- Job: carries the two stern thrusters of an underwater vehicle, side by side, across its two skids.
- Datum: the vehicle's centreline, at the height of the skid tops.
- Skids: welded 6061 tube, 40 mm wide, with flat tops; their middles lie 355 mm either side of the datum.
- Thrusters: each stands on a plastic saddle 175 mm from the centreline. The saddle's foot is 164 mm across the vehicle and 30 mm fore and aft. Two M8 bolts, 142 mm apart, come up from below to nuts on the foot.
- The thruster's shaft lies 125 mm above the foot's seat.
- Load: 240 N from each thruster, ahead or astern, and 6 kg each.
- Sea water to 100 m; no air may stay trapped.
- Three a year.

The piece is a straight bridge between two welded skids, so I saw it from 6061-T6 square tube that can be welded to them. No tooling is needed for three a year.

A 40 × 40 × 3 section gives the 30 mm saddle foot a full seat. Strength does not decide: both thrusters together bend it sideways with 240 N × 180 mm = 43 N m, about 9 MPa. Each also twists it with 240 N × 145 mm = 35 N m, which a closed tube takes easily.

The length is 710 mm, so each end stops over the middle of a skid and leaves room for a weld on its top. The ends stay open, and the tube floods and drains without extra holes.

Four cross holes of 14 mm lie 104 and 246 mm either side of the middle. They are larger than the M8 bolts because each takes a welded sleeve, which keeps the bolt from crushing the walls.

The model, in CadQuery:

```python
"""Surge bearer. The tube runs along z from the middle of its starboard end, with y up; the brief's datum lies at y = -20, z = 355."""

import cadquery as cq

TUBE, WALL, CORNER = 40, 3, 4  # square tube
FRAME_W = 750
SIDE_Y = (FRAME_W - TUBE) / 2  # middle of skids, uprights and rails
SLEEVE = {8: (14, 2.5)}  # bolt: diameter and wall of the sleeve that keeps it from crushing a tube
SURGE_Y = 175
SADDLE_BOLT = 71
SIDES = (-1, 1)


def box_section(width, height, length, wall=WALL, corner=CORNER):
    outside = cq.Workplane("XY").rect(width, height).extrude(length).edges("|Z").fillet(corner)
    inside = (
        cq.Workplane("XY")
        .rect(width - 2 * wall, height - 2 * wall)
        .extrude(length)
        .edges("|Z")
        .fillet(corner - wall)
    )
    return outside.cut(inside)


def pairs(middle, *offsets):
    """Stations to both sides of the middle, and to both sides of each of those for a further offset."""
    return [station for side in SIDES for station in pairs(middle + side * offsets[0], *offsets[1:])] if offsets else [middle]


tube = box_section(TUBE, TUBE, 2 * SIDE_Y)
result = (
    tube.copyWorkplane(cq.Workplane("XZ", origin=(0, -TUBE / 2, 0)))
    .pushPoints([(0, z) for z in pairs(SIDE_Y, SURGE_Y, SADDLE_BOLT)])
    .hole(SLEEVE[8][0])
)
```
